A pool cleaner drives on four brush rollers, and this is the core of one. Datum: roller axis, with distances from the robot's middle, in mm.

- Inner bush: Ø12 shank, 12 long from 2, with a key 2.2 wide, to be pressed in.
- Drive hub: enters at 151.5 with a Ø45.5 spigot, 20 long, and six dogs 8 wide and 6 long.
- Brush: soft rings stacked from 17 to 150, bores 47.5 and 47.75, each with six V-grooves; they slide on from the inner end.
- Foam ring: bore 46, between 0.5 and 17.
- Torque: up to 4.2 N m, if one roller takes all of its side's drive.
- The inside must flood and drain freely, or trapped air upsets the trim.
- 80,000 a year.

Strength is no issue: 4.2 N m in a tube of 2.3 mm wall gives 4,200 / (2π × 22.5² × 2.3) = 0.6 MPa. So ABS will do, and the mould sets the shape.

The tube is drawn off one long core with 0.5° of draft, inside and out alike, which keeps the wall even. It tapers from 50 mm at the mouth to 47.4 mm at the closed end. That suits the brush: the rings start easily at the thin end and stretch tighter as they go up.

Six V-ribs key the rings, and six notches in the mouth, set between those ribs, take the hub's dogs. Neither joint relies on friction to carry torque.

The closed end has a boss with a 2.5 mm wall and a key slot for the bush. Round it, six 6 mm holes let water in and air out.

The part in build123d (millimetres):

```python
"""Roller tube."""

import math
from build123d import *

WALL = 2.5
DRAFT = 1.0
LEAST = 0.5  # draft of bores and journals
BRUSH_Y0 = 17
TUBE_D, TUBE_Y0, TUBE_Y1 = 50, 2, 151.5
TUBE_WALL, TUBE_KEYS = 2.3, 6
INNER_BUSH_D = 12
INNER_BUSH_L = 12
X = Vector(1, 0, 0)
Z = Vector(0, 0, 1)
CUT = Mode.SUBTRACT


def tan(degrees):
    return math.tan(math.radians(degrees))


def level(z):
    """A sketch plane at height z that looks up."""
    return Plane.XY.offset(z)


def ceiling(z):
    """A sketch plane at height z that looks down."""
    return Plane((0, 0, z), x_dir=X, z_dir=-Z)


def pad(at, width, depth, length, draft=0.0, r=0.0, way=Z, across=X):
    """A rib, block or pocket, width along 'across', which narrows from its foot by the draft."""
    face = Face.make_rect(width, depth)
    face = Plane(at, x_dir=across, z_dir=way) * (face.fillet_2d(r, face.vertices()) if r else face)
    return Solid.extrude_taper(face, way * length, draft) if draft else Solid.extrude(face, way * length)


def around(shape, count, start=0.0):
    return [shape.rotate(Axis.Z, start + 360 * k / count) for k in range(count)]


def tube_r(y):
    return TUBE_D / 2 - (TUBE_Y1 - y) * tan(LEAST)


def tube_keys(tip, y0, y1, draft):
    """V-ribs on the roller tube, or the grooves in the brush that they key."""
    section = Face(Wire.make_polygon([(tip, 0, y0), (tip - 2.2, 2.2, y0), (tip - 2.2, -2.2, y0)]))
    return around(Solid.extrude(section, Vector(tan(draft), 0, 1) * (y1 - y0)), TUBE_KEYS)


def tube_dogs(grow=0.0):
    """The hub's dogs, and the notches for them in the tube's mouth."""
    return around(pad((TUBE_D / 2 - 1.6 + 2 * grow, 0, TUBE_Y1), 2.6 + 10 * grow, 8 + grow, 6 + grow, DRAFT, way=-Z), TUBE_KEYS, 30)


def inner_key(grow=0.0):
    return pad((0, -INNER_BUSH_D / 2, TUBE_Y0), 2.2 + grow, 1.8 + grow, 8 + grow, LEAST)


length = TUBE_Y1 - TUBE_Y0
with BuildPart() as tube:
    with BuildSketch(ceiling(TUBE_Y1)):
        Circle(TUBE_D / 2)
    extrude(amount=length, taper=LEAST)
    add(tube_keys(tube_r(BRUSH_Y0) + 0.8, BRUSH_Y0, TUBE_Y1, 0.75))
    with BuildSketch(ceiling(TUBE_Y1)):
        Circle(TUBE_D / 2 - TUBE_WALL)
    extrude(amount=length - WALL, taper=LEAST, mode=CUT)
    add(tube_dogs(0.2), mode=CUT)
    with BuildSketch(level(TUBE_Y0 + 1)):  # boss for the inner bush
        Circle(INNER_BUSH_D / 2 + WALL)
    extrude(amount=INNER_BUSH_L - 1, taper=DRAFT)
    with BuildSketch(level(TUBE_Y0)):
        Circle(INNER_BUSH_D / 2 - 0.03)
    extrude(amount=INNER_BUSH_L + 1, taper=LEAST, mode=CUT)
    add(inner_key(0.2), mode=CUT)
    with BuildSketch(level(TUBE_Y0)):  # flood holes
        with PolarLocations(14.5, TUBE_KEYS):
            Circle(3)
    extrude(amount=WALL, mode=CUT)

result = tube.part
```
